On a tracked robot's first axle an extra disc runs outboard of each road wheel, with a row of track lugs passing between them. This part carries the disc from the wheel. All distances are outward from the wheel boss's end face.

- Boss: 50 mm in diameter, 3 mm proud of the wheel's web.
- Axle: M20 thread, ending at 33 mm. Its nut, 30 mm across flats, and a 37 mm washer clamp part and wheel together; the socket is 42 mm outside.
- Disc: a 100 mm recess with its floor at 38 mm, and six M8 screws on an 82 mm circle, reaching 13 mm inward from there.
- Lugs pass from 4 to 26 mm, with their tips 73 mm from the axle's centre.
- Shock load on the disc: 4.2 kN radially, at 43.5 mm. The part turns with the wheel, in mud.
- Yearly need: 96.

The nut has to stay reachable while the disc sits beyond the axle's end, which makes the part a cup: the nut clamps its floor, and the disc closes its mouth. It is turned from 6061-T6.

The outside is 99.95 mm, to centre the disc, and passes 23 mm inside the lug tips. The bore is 64 mm. The 18 mm wall between them takes the six M8 threads with 5 mm of metal on each side.

At the back a 50.05 mm recess centres the cup on the boss. Its rim stops 0.5 mm short of the wheel's web, so the clamp acts on the boss alone.

The floor is 4 mm thick, and the disc's load tries to rock it on every turn. A 10 mm cone leads the wall into it. This leaves a 44 mm flat, enough for washer and socket, and only 3.5 mm of bare floor between the washer's edge and the cone.

The model, in OpenSCAD:

```openscad
// Disc cup. It stands on the axle's axis, with +z outward; the wheel boss's end face, from which the brief measures, lies at z = 114.

$fn = 192;
eps = 0.01;

wheel_x = 114;
wheel_boss_d = 50;
wheel_dish = 3;
lead_pcd = 82;
lead_screws = 6;
cup_d = 100;
cup_bore = 64;
cup_floor = 4;
cup_end = 152;
cup_haunch = 10;  // a cone leads the cup's wall into its floor, and leaves a flat for the washer and the socket

back = wheel_x - wheel_dish + 0.5;
floor_z = wheel_x + cup_floor;

function point(corner) = [corner[0] / 2, corner[1]];
function toward(p, q, distance) = p + (q - p) / norm(q - p) * distance;

// Half the section of a turned piece, from corners [diameter, z] or [diameter, z, chamfer].
module half_section(profile) {
    n = len(profile);
    polygon([
        for (k = [0 : n - 1])
            let (corner = profile[k],
                 p = point(corner),
                 before = point(profile[(k + n - 1) % n]),
                 after = point(profile[(k + 1) % n]))
            each len(corner) > 2
                ? [toward(p, before, corner[2]), toward(p, after, corner[2])]
                : [p]
    ]);
}

// clamped under the axle nut
module cup() {
    difference() {
        rotate_extrude()
            half_section([
                [wheel_boss_d + 0.05, back, 0.5],
                [cup_d - 0.05, back, 1],
                [cup_d - 0.05, cup_end, 1],
                [cup_bore, cup_end, 0.5],
                [cup_bore, floor_z, cup_haunch],
                [21, floor_z],
                [21, wheel_x],
                [wheel_boss_d + 0.05, wheel_x]
            ]);

        for (i = [0 : lead_screws - 1])
            rotate([0, 0, i * 360 / lead_screws])
                translate([lead_pcd / 2, 0, cup_end - 20])
                    cylinder(d = 8, h = 20 + eps);  // M8
    }
}

cup();
```
